This cover protects the circuit board on top of a desktop robot and lets the board's status lights shine through. Datum: the centre plane above the axle, at the height where the cover's edge starts; y is rearward, in mm.

The board is 55.6 wide and lies from y −22 to 24.2, just below the datum, with its sockets upward. Four posts with M2 threads end at height 8.0, at x ±17.6, y −17.3 and 21.5. The robot's head stands in front of y −27.5; its leads come in at x ±23.6. At the rear, a USB-C charging plug needs an opening of 13 x 6.8 (x −7) and a switch one of 10 x 5 (x 7), play included; both are centred 0.4 below the datum.

A small plate goes on top with four 2 mm thread-forming screws on 17 x 18.5, centred at y 2.5; its spigots are 4.4 across and 0.5 long. Children will lift the 0.55 kg robot by any rear overhang: allow 16 N. Make 3,000 a year.

Light has to pass but the board shouldn't be on show, so I mould the cover in clear polycarbonate and let a spark-eroded cavity frost it. The general wall is 1.5 mm.

Bosses come down to the posts at height 8.0 and make the roof 2.2 mm thick there, for the countersunk M2 heads. A raised spine, 29 mm wide, holds the bosses for the top plate's screws, 5.5 mm deep with the recess for its spigots. Two side fins, 3 mm thick, form the side walls, and the gate sits in one of them because they are the thickest.

A wing overhangs the rear by 14.5 mm, and fingers will find it. At its root it is about 1.8 mm thick and 27 mm wide: 16 N x 10.8 mm over 15 mm³ is 12 MPa, low for polycarbonate as long as nothing notches it. But a lift pulls open the inside corner under the root, and a sharp corner there would be just such a notch. So it has a radius of 0.5 mm, which keeps the peak to about 1.5 x 12 = 18 MPa.

The lead and plug openings are notches from the lower edge with 3.5° sides. Core and cavity shut on each other at the leads; the plug and switch openings lie under the wing, where the core forms both faces of the wall. The cavity can't frost that wall, so the core must be spark-eroded under the wing too, or the board will show from behind.

CAD program (build123d, mm):

```python
"""Top cover."""

import math
from build123d import *

DRAFT, SHUT_OFF = 1, 3.5
INNER_EDGE = 0.5
BOSS_D = 5
M2_CLEAR = 2.3
M2_SINK = 3.9
DECK_Z = 118
BOARD_POST_X, BOARD_POST_Y = 17.6, (-17.3, 21.5)
BOARD_T = 1.6
LOW_POST = 5
HIGH_POST = 10
COVER_X, COVER_Y, COVER_Z, COVER_H, COVER_WALL = 31.6, (-25, 26.5), 126.6, 10.2, 1.5
FIN_X, FIN_T, FIN_Y, FIN_H = 34, 2.6, (-23.8, 33.6), 11.9
SPINE_X, SPINE_Y, SPINE_H = 14.5, -27.2, 11.8
WING_X, WING_Y, WING_H, WING_T, WING_FILLET = 13.6, (16, 41), 13.2, 2.4, 0.5
TOP_PLATE_Y = 2.5
TOP_SCREW_PITCH = (17, 18.5)
TOP_SPIGOT, TOP_BOSS_H, TOP_PILOT_D = (4.4, 0.5), 5.5, 1.7
HEAD_LEAD_X, HEAD_LEAD_NOTCH = 23.6, (8, 3.2)
USB_X, SWITCH_X, USB_PLUG = -7, 7, (13, 6.8)  # room for the body of a USB-C plug
REAR_PORTS = [(USB_X, *USB_PLUG), (SWITCH_X, 10, 5)]
BOARD_Z = DECK_Z + LOW_POST
POST_TOP_Z = BOARD_Z + BOARD_T + HIGH_POST
POSTS = [(side * BOARD_POST_X, y) for side in (1, -1) for y in BOARD_POST_Y]


def lean(height, angle=DRAFT):
    return abs(height) * math.tan(math.radians(angle))


def oblong(w, h, r, x=0, y=0):
    return [(x + i * w / 2, y + j * h / 2, r) for i, j in ((-1, -1), (1, -1), (1, 1), (-1, 1))]


def between(x, ys, r):
    return oblong(2 * x, ys[1] - ys[0], r, 0, sum(ys) / 2)


def outline(corners, z=0, inset=0):
    """A sketch at height z with rounded corners, its sides moved inward by inset: one number, or one for each side."""
    count = len(corners)
    insets = inset if isinstance(inset, list) else [inset] * count
    points = [Vector(c[0], c[1], z) for c in corners]
    ways = [(points[(k + 1) % count] - p).normalized() for k, p in enumerate(points)]
    bends = []
    for k, point in enumerate(points):
        before, after = ways[k - 1], ways[k]
        turn = math.atan2(before.cross(after).Z, before.dot(after))
        point += (after * insets[k - 1] - before * insets[k]) / math.sin(turn)
        r = corners[k][2] and max(corners[k][2] - math.copysign(1, turn) * (insets[k - 1] + insets[k]) / 2, 0.3)
        reach, bulge = r * math.tan(abs(turn) / 2), r / math.cos(turn / 2) - r
        bends.append((point - before * reach, point + (after - before).normalized() * bulge, point + after * reach))
    edges = []
    for (start, middle, end), following in zip(bends, bends[1:] + bends[:1]):
        if (end - start).length > 1e-5:
            edges.append(Edge.make_three_point_arc(start, middle, end))
        if (following[0] - end).length > 1e-5:
            edges.append(Edge.make_line(end, following[0]))
    return Face(Wire(edges))


def drafted(corners, z0, z1, inset=0, edge=0, angle=DRAFT):
    """The sections of a wall that leans inward from z0 to z1, and ends in a bevel of that width."""
    top = inset + lean(z1 - z0, angle)
    if not edge:
        return [outline(corners, z0, inset), outline(corners, z1, top)]
    return [outline(corners, z0, inset), outline(corners, z1 - math.copysign(edge, z1 - z0), top), outline(corners, z1, top + edge)]


def post(d, z0, z1, at=(0, 0), angle=DRAFT):
    """The sections of a round boss or cored hole, d across at z1 and wider toward z0."""
    return [Face(Wire.make_circle(r, Plane((*at, z)))) for z, r in ((z0, d / 2 + lean(z1 - z0, angle)), (z1, d / 2))]


COVER_OUTLINE, SPINE_OUTLINE = between(COVER_X, COVER_Y, 2), between(SPINE_X, (SPINE_Y, COVER_Y[1] - 0.3), 2)
TOP_SCREWS = [(i * TOP_SCREW_PITCH[0] / 2, TOP_PLATE_Y + j * TOP_SCREW_PITCH[1] / 2) for i in (1, -1) for j in (1, -1)]
COVER_ROOM = between(FIN_X - FIN_T - 0.4, (COVER_Y[0] + COVER_WALL, COVER_Y[1] - COVER_WALL), 2.5)
WING_ROOT = WING_H - WING_T


def wing_foot(low_y, high_y):
    """The sections of the wall that carries the wing, out to the given y at its foot and at its top."""
    return [outline(between(WING_X + lean(WING_ROOT - z, SHUT_OFF), (COVER_Y[1] - 1, y), 0), z) for z, y in ((0, low_y), (WING_ROOT, high_y))]


def cover_notches():
    """The ways of the head's two leads, and the ports of the charging socket and the power switch."""
    leads = [(oblong(HEAD_LEAD_NOTCH[0], 5, 0, side * HEAD_LEAD_X, COVER_Y[0]), HEAD_LEAD_NOTCH[1]) for side in (1, -1)]
    ports = [(oblong(w, 5, 0, x, COVER_Y[1]), h / 2) for x, w, h in REAR_PORTS]
    return [drafted(corners, 0, height, -lean(height, SHUT_OFF), angle=SHUT_OFF) for corners, height in leads + ports]


with BuildPart() as cover:
    loft(drafted(COVER_OUTLINE, 0, COVER_H, edge=0.5), ruled=True)
    loft(drafted(SPINE_OUTLINE, 0, SPINE_H, edge=1), ruled=True)
    for side in (1, -1):
        loft(drafted(oblong(FIN_T + 0.4, FIN_Y[1] - FIN_Y[0], 0.9, side * (FIN_X - FIN_T / 2 - 0.2), sum(FIN_Y) / 2), 0, FIN_H, edge=0.5), ruled=True)
    # the wing rises from the spine and overhangs the back
    with BuildPart(mode=Mode.ADD):
        loft(drafted(between(WING_X, (WING_Y[0] - 4, WING_Y[1]), 3), WING_ROOT, WING_H, edge=0.5), ruled=True)
        extrude(Plane.YZ * outline([(WING_Y[0] - 5, SPINE_H - 0.6, 0), (WING_Y[1] - 6, WING_H + 0.1, 0), (WING_Y[0] - 5, WING_H + 0.1, 0)]), 20, both=True, mode=Mode.SUBTRACT)
        # the wall under the wing is cut back to its face, which leaves a round inside corner where a lift pulls
        foot, root = COVER_Y[1], COVER_Y[1] + lean(WING_ROOT, SHUT_OFF)
        loft(wing_foot(foot + 1, root + 1), ruled=True)
        extrude(Plane.YZ * outline([(foot, 0, 0), (foot + 5, 0, 0), (foot + 5, WING_ROOT, 0), (root, WING_ROOT, WING_FILLET)]), 20, both=True, mode=Mode.SUBTRACT)
    loft(drafted(COVER_ROOM, 0, COVER_H - COVER_WALL, edge=INNER_EDGE), ruled=True, mode=Mode.SUBTRACT)
    loft(drafted(SPINE_OUTLINE, 0, SPINE_H - COVER_WALL, COVER_WALL), ruled=True, mode=Mode.SUBTRACT)
    for at in POSTS:
        loft(post(BOSS_D, COVER_H - 1, POST_TOP_Z - COVER_Z, at))
    with Locations(*[(*at, COVER_H) for at in POSTS]):
        CounterSinkHole(M2_CLEAR / 2, M2_SINK / 2, counter_sink_angle=90)
    for at in TOP_SCREWS:
        loft(post(BOSS_D, SPINE_H - 1, SPINE_H - TOP_BOSS_H, at))
    with Locations(*[(*at, SPINE_H) for at in TOP_SCREWS]):
        CounterBoreHole(TOP_PILOT_D / 2, TOP_SPIGOT[0] / 2 + 0.1, TOP_SPIGOT[1], TOP_BOSS_H)
    for notch in cover_notches():
        loft(notch, ruled=True, mode=Mode.SUBTRACT)

result = cover.part
```
